Please design the leaf of a long hinge between the tub and lid of a parts washer. One design should serve both sides, so 40,000 are needed a year for 20,000 washers.

Datum is the axis of the hinge pin, a 4 mm wire. The tub's rim is a flat steel face, 3.2 mm below the axis, usable from 14 to 28 mm in front of it. With the lid shut, the lid's flat underside lies 3.2 mm above the axis, usable from 8 to 22 mm in front. The rear edges of rim and lid stay within 3 mm of straight over 650 mm.

The lid swings through 62 degrees. The worst load is about 340 N across the pin, when someone pulls the open lid past its stop. Leaves are painted before the pin goes in, about 0.07 mm thick on each face. Expect water-based cleaner and oil.

For one part to serve both sides, a leaf turned end for end must mesh with itself. I give it twelve knuckles at 52 mm pitch, starting flush at one end. Each is 25.2 mm long, so neighbours run with 0.8 mm between them. The leaf is 623.2 mm long.

It is blanked from 1 mm DC01, and the fingers are then curled through 290 degrees. The bore is 4.4 mm. Paint takes 0.14 mm of that and leaves 0.26 mm of play on the wire.

The flat lies tangent to the curl, 3.2 mm from the axis at its outer face, so it lands on both rim and lid without a joggle. It reaches 26 mm from the axis and covers the band from 14 to 22 mm that both faces share for spot welds.

At 340 N each knuckle takes 28 N. If the load runs along the flat, its lever is the 2.7 mm radius, and it bends a 25.2 x 1 mm section to about 18 MPa. Square to the flat the lever is longer. At the fingers' roots, 7 mm from the axis, the same section sees about 47 MPa. At the middle of the weld band, 18 mm from the axis, 340 N bends the full 623.2 x 1 mm flat to about 59 MPa. That is the worst case, and DC01 yields at 140 MPa or more, so the leaf holds.

The part in build123d (millimetres):

```python
"""Hinge leaf."""

from build123d import *

KNUCKLE_L, KNUCKLES, KNUCKLE_PLAY, KNUCKLE_R, CURL = 26, 12, 0.8, 2.2, 290
LEAF_W, LEAF_T, LEAF_NOTCH = 26, 1, 7
HINGE_L = 2 * KNUCKLES * KNUCKLE_L - KNUCKLE_PLAY

r = KNUCKLE_R + LEAF_T / 2
with BuildPart() as leaf:
    with BuildSketch(*[Plane.YZ.offset(2 * k * KNUCKLE_L - HINGE_L / 2) for k in range(KNUCKLES)]):
        with BuildLine():
            Line((-LEAF_NOTCH, -r), (0, -r))
            CenterArc((0, 0), r, -90, CURL)
        trace(line_width=LEAF_T)
    extrude(amount=KNUCKLE_L - KNUCKLE_PLAY)
    with Locations((0, -(LEAF_W + LEAF_NOTCH) / 2, -r)):
        Box(HINGE_L, LEAF_W - LEAF_NOTCH, LEAF_T)

result = leaf.part
```
